Behind this door in the robot's chest are its computer, the front's plug and two fixing screws. Technicians open it often; visitors see it all day, so it must continue the surrounding skin without a step.

The opening is 302 wide, from 738 to 1113 mm above the floor, with 9 mm corners. The skin round it is 3 mm thick. Its middle line leans back from y −146 at height 720 to −47 at 1112, and the surface falls back to the sides by 22 mm at x 180, with the square of x. A camera bezel with an 86 mm spigot goes through the door on the middle line at height 1031. A hinge bar is bonded inside near the top and a stiffening bar near the foot. Below that bar, on the middle line at height 752, a bonded magnet meets one on the robot and keeps the door shut.

The load is its own weight and a finger's pull. We make 100 robots a year.

To match the skin round it, the door is made the same way: 3 mm ABS, vacuum formed to the same surface, routed and painted. Equal thickness keeps both faces flush.

It is 297 mm wide, so 2.5 mm stay free on each side. That covers the spread of forming and paint, and lets the edge swing out without rubbing. The corners have a 7 mm radius. The gaps at head and foot are wider, because a straight cut there meets a crowned face.

The hole for the bezel is 86.2 mm, with 0.1 mm all round for adhesive. All edges are cut in one direction, square to the face at the bezel, so the door is trimmed in one set-up and the bezel's spigot enters straight.

The panel has no ribs or flanges of its own. Its stiffness comes from its curve and the two bonded bars.

The gaps alone give a finger no hold: the one at the foot is under 6 mm, and those at the sides are 2.5 mm. So the lower edge has a finger notch 25 mm wide and 15 mm high, which together with the gap opens some 20 mm. It is centred 45 mm to the right of the middle as one faces the robot, clear of the magnets. Between it and the stiffening bar, over 15 mm of bare door are left for the fingertip to pull on.

The model, in CadQuery:

```python
"""Hatch."""

import math
from functools import cache
import cadquery as cq

SPINE = [(-218, 110), (-206, 341), (-187, 531), (-146, 720), (-86, 941), (-47, 1112), (-26, 1192), (8, 1255), (64, 1293), (125, 1302),
         (186, 1288), (232, 1244), (250, 1170), (245, 1050), (226, 780), (208, 480), (188, 110)]
CROWN, CROWN_AT = 22, 180  # the face falls back so far at that x
SHELL = 3
GLUE = 0.1
HATCH_W, HATCH_Z0, HATCH_Z1, HATCH_GAP = 302, 738, 1113, 2.5
NOTCH_X, NOTCH_W, NOTCH_H = 45, 25, 15  # the finger notch in the lower edge, beside the magnets
PORT_Z = 1031
PORT_HOLE = 86
X = cq.Vector(1, 0, 0)


@cache
def stations(count=56):
    """Points at even steps along the spine, each with its inward normal."""
    line = cq.Edge.makeSpline([cq.Vector(0, y, z) for y, z in SPINE])
    return [(line.positionAt(k / count), line.tangentAt(k / count).cross(X)) for k in range(count + 1)]


def ring(spot):
    """A closed outline round the torso's side profile; spot turns a station into a point."""
    points = [spot(p, n) for p, n in stations()]
    return cq.Wire.assembleEdges([
        cq.Edge.makeSpline(points, parameters=list(range(len(points)))),
        cq.Edge.makeLine(points[-1], points[0]),
    ])


def crown(x):
    return CROWN * (x / CROWN_AT) ** 2


def belt(under=0.0):
    """The crowned body whose front, top and back are the white shells, that far under their outside."""
    depth = lambda x: crown(x) + under * math.hypot(1, 2 * CROWN * x / CROWN_AT ** 2)
    return cq.Solid.makeLoft([ring(lambda p, n: p + n * depth(x) + X * x) for x in (-200, 0, 200)])


def at_height(line, z):
    a, b = next((a, b) for a, b in zip(line, line[1:]) if b.z >= z)
    return a + (b - a) * ((z - a.z) / (b.z - a.z))


def on_face(x, z):
    """The point of the white shell's outside, at the front."""
    return at_height([p + n * crown(x) + X * x for p, n in stations(400)], z)


def square_to_face(z):
    """A plane on the front's middle line, with z along its normal and y upward."""
    return cq.Plane(on_face(0, z), X, X.cross(on_face(0, z + 2) - on_face(0, z - 2)))


def rounded_block(width, height, x, y):
    return cq.Workplane("XY").box(width, height, 100).edges("|Z").fillet(7).translate((x, y, 0))


def hatch_blank():
    """In the hatch's frame, whose origin is the middle of the port."""
    frame = square_to_face(PORT_Z)
    low, high = (frame.toLocalCoords(on_face(90, z)).y for z in (HATCH_Z0 + HATCH_GAP, HATCH_Z1 - HATCH_GAP))
    height = round(high - low) - 4
    return (
        rounded_block(HATCH_W - 2 * HATCH_GAP, height, 0, (low + high) / 2)
        .cut(rounded_block(NOTCH_W, 2 * NOTCH_H, NOTCH_X, (low + high - height) / 2))  # half of it lies below the edge
        .cut(cq.Workplane("XY").circle(PORT_HOLE / 2 + GLUE).extrude(50, both=True))
    )


def in_hatch(shape):
    return shape.moved(cq.Location(square_to_face(PORT_Z)).inverse)


def make_hatch():
    return hatch_blank().intersect(in_hatch(belt())).cut(in_hatch(belt(SHELL)))


result = make_hatch()
```
